Design the insulator that parts a live pin (500 V DC) from the grounded body of a vacuum feedthrough. Z runs from the sealing face toward the air; sizes in mm.

- Metal cap on the vacuum end: seat 6.3 across, from a ledge at z 1.0 to the skirt's end at z 3.5.
- Metal sleeve: seat 6.3 across from z 12.5 to a ledge at z 15, whose hole is 5.5.
- Steel body: 5.2 hole from z 20 to 23.5, then the BNC jack. There your part may be 4.72 across at most, and must cover the contact's tip at z 30.1.
- Inside: a 2.4 pin, then a contact that spreads to 2.6.

Cap and sleeve are brazed on in one furnace run, air end down, and the cap's 0.5 wire ring needs a place to lie. Allow 50 N toward the air, −100 to 300 °C. 1,000 a year.

Alumina bears the furnace and the bake, holds vacuum and can be metallised. The blank is pressed, turned green and fired. Firing strays by about 1%, so the braze lands, rib, shoulder, stem and end are ground. The bore stays as fired at 2.7 mm, loose enough for pin and spread contact.

The body is 6.2 mm across, which leaves 0.05 a side in both seats for metallising and braze. Its shoulder at z 15 rests on the sleeve's ledge and takes the 50 N. A 5.0 mm stem follows, 0.1 clear of the steel, then a 3.9 mm nose to z 30.2, just past the contact's tip.

A 7.4 mm rib starts 0.6 mm beyond the cap's skirt. The wire ring lies on it until it melts; gripping the ceramic alone, it would come loose as it heats.

The rib also lengthens the bare surface between cap and sleeve to about 9 mm. Where pin and body lie closest, the stem's wall puts 1.15 mm of solid ceramic between them. Inner steps have 0.2 mm radii, since sharp corners start cracks.

CAD program (CadQuery, mm):

```python
"""Insulator. Its shoulder sits in the sleeve, its stem in the steel body's hole; its nose is the jack's dielectric.
Here z runs from the insulator's vacuum end, which lies 1.0 from the sealing face toward the air."""

import cadquery as cq

EDGE = 0.15
SHELL_L = 33.5
WELL_DEPTH = 18.5
NOSE_D, NOSE_DEPTH, FLOOR_DEPTH = 3.9, 3.3, 10
BRAZE_LAP = 2.5
BRAZE_FILLET = 0.4
CERAMIC_D, CERAMIC_BORE = 6.2, 2.7  # the bore, as fired, clears the pin and the spread fingers
STEM_D, STEM_R = 5, 0.2
RIB_D, RIB_W = 7.4, 1.5  # the cap's braze ring lies on this rib until it melts
CAP_PROUD = 0.4
BOSS_H = 0.9
CAP_FLOOR = 0.5
SLEEVE_L = 7.5
FOOT_LAP = 1.5
CAP_LEDGE = BOSS_H + CAP_FLOOR
FOOT_Z = WELL_DEPTH + FOOT_LAP
SLEEVE_Z = FOOT_Z - SLEEVE_L
CERAMIC_Z = CAP_LEDGE - CAP_PROUD
RIB_START = BRAZE_LAP + BRAZE_FILLET + STEM_R
RIB_END = RIB_START + RIB_W
CERAMIC_BODY_L = SLEEVE_Z + BRAZE_LAP - CERAMIC_Z
STEM_END = SHELL_L - FLOOR_DEPTH - CERAMIC_Z
CERAMIC_L = SHELL_L - NOSE_DEPTH - CERAMIC_Z


def half_section(*points):
    """Outline of a round piece, from (diameter, z) points."""
    return cq.Workplane("XZ").polyline([(d / 2, z) for d, z in points]).close()


def corners(body, *points):
    """Round edges of a body at (diameter, z) points."""
    return body.edges("%CIRCLE").filter(
        lambda e: any(abs(e.radius() - d / 2) < 1e-4 and abs(e.Center().z - z) < 1e-4 for d, z in points)
    )


insulator = half_section(
    (CERAMIC_BORE, 0), (CERAMIC_D, 0), (CERAMIC_D, RIB_START), (RIB_D, RIB_START),
    (RIB_D, RIB_END), (CERAMIC_D, RIB_END), (CERAMIC_D, CERAMIC_BODY_L), (STEM_D, CERAMIC_BODY_L),
    (STEM_D, STEM_END), (NOSE_D, STEM_END), (NOSE_D, CERAMIC_L), (CERAMIC_BORE, CERAMIC_L),
).revolve(360, (0, 0, 0), (0, 1, 0))
insulator = corners(
    insulator, (CERAMIC_D, RIB_START), (CERAMIC_D, RIB_END), (STEM_D, CERAMIC_BODY_L), (NOSE_D, STEM_END)
).fillet(STEM_R)
insulator = corners(
    insulator, (CERAMIC_D, 0), (RIB_D, RIB_START), (RIB_D, RIB_END), (CERAMIC_D, CERAMIC_BODY_L),
    (STEM_D, STEM_END), (NOSE_D, CERAMIC_L)
).chamfer(EDGE)

result = insulator
```
